An exoskeleton leg swings outward on an upright barrel and must lock at 0, 25 and 50°. This part, on top of the barrel, is what the lock acts on. Heights are from the barrel's top face.

- Barrel: 32 mm across, with a spigot 7.96 mm across and 4 mm high, M5 threads at (±10.5, 0), and two 6 mm dowels at (0, ±9.5) that stand 12 mm proud.
- Latch: a 5 mm blade whose nose ends at r = 19.5. With the leg at 0° it is on the -Y side, in line with the dowels. It stands at height 11.5–16.5 when locked and is pressed down 6 mm to free the leg.
- Opposite: a fixed 5 mm key from r = 19.5 outward, at height 0.5–16.5, that must end the swing at 0 and 50°.
- The leg hangs on this part, about 270 N, on a bush flange 40 mm across at height 0.
- Room: 45 mm bore, 16.5 mm high.
- Torque: 50 N·m.
- 200 a year; left and right legs swing opposite ways.

The latch moves down to release, so the disc needs a rim to lock in and a free groove below it. I turn it 44 mm across and 16 mm high, with a 5 mm rim at each face and a 6 mm groove between. Pressed down, the 5 mm nose runs in the groove with 0.5 mm to spare on each side.

Three 5.3 mm notches, 25° apart, take the latch. A wide notch opposite lets the key pass 50° and no more. All notches cut both rims, and the screws are counterbored from both faces, so the disc turned over serves the other leg.

The locked flank bears 50 / 0.0207 = 2.4 kN on 2.34 × 4.5 mm, 230 MPa. The tooth between two notches is worse off: its root is 3.05 mm thick and 5 mm high, 7.75 mm³, and the force acts 2.3 mm further out, so it bends at 2,400 × 2.3 / 7.75 = 710 MPa. That calls for 42CrMo4 heat-treated after milling to yield at 900 MPa or more, since tempered bar of this size yields at only about 650, with the latch's notches hardened against wear. Torque reaches the barrel through the two dowels, 2.6 kN each, or 93 MPa in shear; the two M5 screws carry only the leg's weight, 135 N each. It is nickel plated.

The model, in OpenSCAD:

```openscad
/* Index disc. Three notches for the latch in front, a wide one for the stop key behind. Pressed down, the latch's nose runs in the groove. It is turned over for the other side. z = 0 is the disc's mid-thickness, 8 mm above the barrel's top face; the front is -Y. */

$fn = 96;

SWING_STEP = 25;
SWING_STEPS = 2;
DISC_D = 44;
DISC_T = 16;
DISC_RIM = 5;
DISC_SCREWS = [[-10.5, 0], [10.5, 0]];
DISC_SINK = 5.5;
DISC_PINS = [[0, -9.5], [0, 9.5]];
LATCH_T = 5;
LATCH_SLOT = 5.3;
LATCH_NOSE = 19.5;
M5_CLEAR = 5.5;
M5_HEAD = 8.5;
eps = 0.01;

DISC_WAIST = LATCH_NOSE - 0.7;
DISC_CORNER = 0.5;
DISC_HALF = [
    [4, -DISC_T / 2],
    [DISC_D / 2 - 0.5, -DISC_T / 2],
    [DISC_D / 2, 0.5 - DISC_T / 2],
    [DISC_D / 2, DISC_RIM - DISC_T / 2],
    [DISC_WAIST, DISC_RIM - DISC_T / 2]
];
DISC_PROFILE = concat(DISC_HALF, [for (i = [len(DISC_HALF) - 1 : -1 : 0]) [DISC_HALF[i][0], -DISC_HALF[i][1]]]);

sweep_angle = SWING_STEP * SWING_STEPS;
root = LATCH_NOSE - 2.7;

function turned(p, a) = [p[0] * cos(a) - p[1] * sin(a), p[0] * sin(a) + p[1] * cos(a)];

module blank() {
    rotate_extrude($fn = 192)
        offset(r = -DISC_CORNER) offset(delta = DISC_CORNER)
            polygon(DISC_PROFILE);
}

/* A slot with its end centres at a and b. */
module slot(a, b, width) {
    hull()
        for (p = [a, b])
            translate(p) circle(d = width);
}

module stop_notch() {
    offset(r = 2.2) offset(delta = -2.2)
        polygon([
            [-LATCH_T / 2, root],
            [-LATCH_T / 2, 30],
            turned([LATCH_T / 2, 30], -sweep_angle),
            turned([LATCH_T / 2, root], -sweep_angle)
        ]);
}

module latch_notches() {
    for (k = [0 : SWING_STEPS])
        rotate(-SWING_STEP * k)
            slot([0, 0.2 - LATCH_NOSE], [0, -DISC_D], LATCH_SLOT);
}

/* A clearance hole, counterbored for a cap head from both faces. */
module screw_hole() {
    cylinder(d = M5_CLEAR, h = DISC_T + 2 * eps, center = true);
    for (side = [0, 1])
        mirror([0, 0, side])
            translate([0, 0, DISC_T / 2 - DISC_SINK])
                cylinder(d = M5_HEAD + 1, h = DISC_SINK + eps);
}

difference() {
    blank();
    linear_extrude(2 * DISC_T, center = true) stop_notch();
    linear_extrude(2 * DISC_T, center = true) latch_notches();
    for (p = DISC_SCREWS)
        translate(p) screw_hole();
    for (p = DISC_PINS)
        translate(p) cylinder(d = 6.1, h = DISC_T + 2 * eps, center = true);
}
```
